A drone's camera unit, 0.55 kg, hangs on rubber to keep rotor vibration out of the picture. This part joins the rubber to the unit's top motor. Datum: the motor's vertical axis.

- Four silicone balls, grooved for 8 mm holes in 1.5 mm sheet, at (±40, 0) and (0, ±40).
- Below: the motor, 46 mm across, four M2.5 screws on a 30 mm circle at 45° to the axes.
- A slip ring, 12.5 mm across, passes through the centre. Its two M2 studs may stick through the part above at (±9, 0), and must not touch.
- The motor's lead comes up beside it, near (8, 29), through a rubber grommet for a 7 mm hole.
- A hard landing pulls with 40 N.
- If the balls tear, the unit must not fall through a 56 mm hole below. In assembly it passes a 120 mm one.
- 80 a year.

Flat, with holes only: this is a laser job, in the 1.5 mm that the balls' grooves ask for. It carries no clinch parts, so it can be 7075-T6, which takes more load before it stays bent.

The shape is a cross with an arm to each ball. Its arms span 96 mm, so it passes the 120 mm opening but can't drop through the 56 mm hole if the rubber lets go. Each arm is 16 mm wide at its tip and widens towards the motor. A landing puts 10 N on each ball and pulls the motor down, away from the arms, so they bend from its screws, 29.4 mm further in along the arm; even at the tip's width that gives 49 MPa, about a tenth of what 7075-T6 takes before it stays bent.

In the middle a 12.8 mm hole clears the slip ring, and a slot 3 mm wide runs through it to both sides, so the studs hang free and their standoffs seat on their shoulders. The lead's hole lies in the broad root of one arm, where there is enough metal round the grommet.

The model, in FreeCAD:

```python
"""Lower damper plate."""

import math
import FreeCAD as App
import Part
from FreeCAD import Vector

CLEAR = {2: 2.4, 2.2: 2.6, 2.5: 2.9, 2.9: 3.4, 3: 3.4, 4: 4.5, 5: 5.5}  # clearance holes
PLATE_T = 1.5
DAMPER_HOLE = 8
MOUNT_DAMPER_R = 40
PAN_MOTOR = dict(d=46, h=22, bore=13, base_circle=30, bell_circle=30)
SLIP_RING_D = 12.5
SLIP_RING_CIRCLE = 18
STUD_RELIEF = 3  # a slot under the standoffs' studs, so that they seat on their shoulders
GROMMET_AT, GROMMET_HOLE = (8, 29), 7  # for the pan motor's lead
sin, cos, tan = (lambda a, f=f: f(math.radians(a)) for f in (math.sin, math.cos, math.tan))


def circle_of(d, count=4, start=45):
    return [(d / 2 * cos(start + 360 * k / count), d / 2 * sin(start + 360 * k / count)) for k in range(count)]


def holes(points, d):
    return [Part.makeCylinder(d / 2, PLATE_T, Vector(x, y, 0)) for x, y in points]


def slot(length, width):
    x, r = length / 2, width / 2
    wire = Part.Wire([
        Part.LineSegment(Vector(-x, -r, 0), Vector(x, -r, 0)).toShape(),
        Part.Arc(Vector(x, -r, 0), Vector(x + r, 0, 0), Vector(x, r, 0)).toShape(),
        Part.LineSegment(Vector(x, r, 0), Vector(-x, r, 0)).toShape(),
        Part.Arc(Vector(-x, r, 0), Vector(-x - r, 0, 0), Vector(-x, -r, 0)).toShape(),
    ])
    return Part.Face(wire).extrude(Vector(0, 0, PLATE_T))


def bend_at(before, corner, after, radius):
    """Start, middle and end of the arc that rounds a corner."""
    u, v = (before - corner).normalize(), (after - corner).normalize()
    half = math.degrees(u.getAngle(v)) / 2
    return corner + u * (radius / tan(half)), corner + (u + v).normalize() * (radius / sin(half) - radius), corner + v * (radius / tan(half))


def rounded_line(points):
    """Lines through (x, y, corner radius)."""
    at = [Vector(p[0], p[1], 0) for p in points]
    turns = [bend_at(at[k - 1], at[k], at[(k + 1) % len(at)], p[2]) for k, p in enumerate(points)]
    edges = []
    for k, turn in enumerate(turns):
        edges.append(Part.Arc(*turn).toShape())
        edges.append(Part.LineSegment(turn[-1], turns[(k + 1) % len(turns)][0]).toShape())
    return Part.Wire(edges)


def rounded_polygon(points):
    return Part.Face(rounded_line(points))


MOUNT_DAMPERS = circle_of(2 * MOUNT_DAMPER_R, start=0)

tip, waist = MOUNT_DAMPER_R + 8, 18
quarter = [(tip, -8, 7), (tip, 8, 7), (waist, waist, 20)]
outline = rounded_polygon([(x * cos(a) - y * sin(a), x * sin(a) + y * cos(a), r) for a in range(0, 360, 90) for x, y, r in quarter])
plate = outline.extrude(Vector(0, 0, PLATE_T))

cutters = holes(MOUNT_DAMPERS, DAMPER_HOLE)
cutters += holes(circle_of(PAN_MOTOR["base_circle"]), CLEAR[2.5])
cutters += holes([(0, 0)], SLIP_RING_D + 0.3)
cutters.append(slot(SLIP_RING_CIRCLE, STUD_RELIEF))
cutters += holes([GROMMET_AT], GROMMET_HOLE)
for cutter in cutters:
    plate = plate.cut(cutter)

result = plate.removeSplitter()
Part.show(result)
```
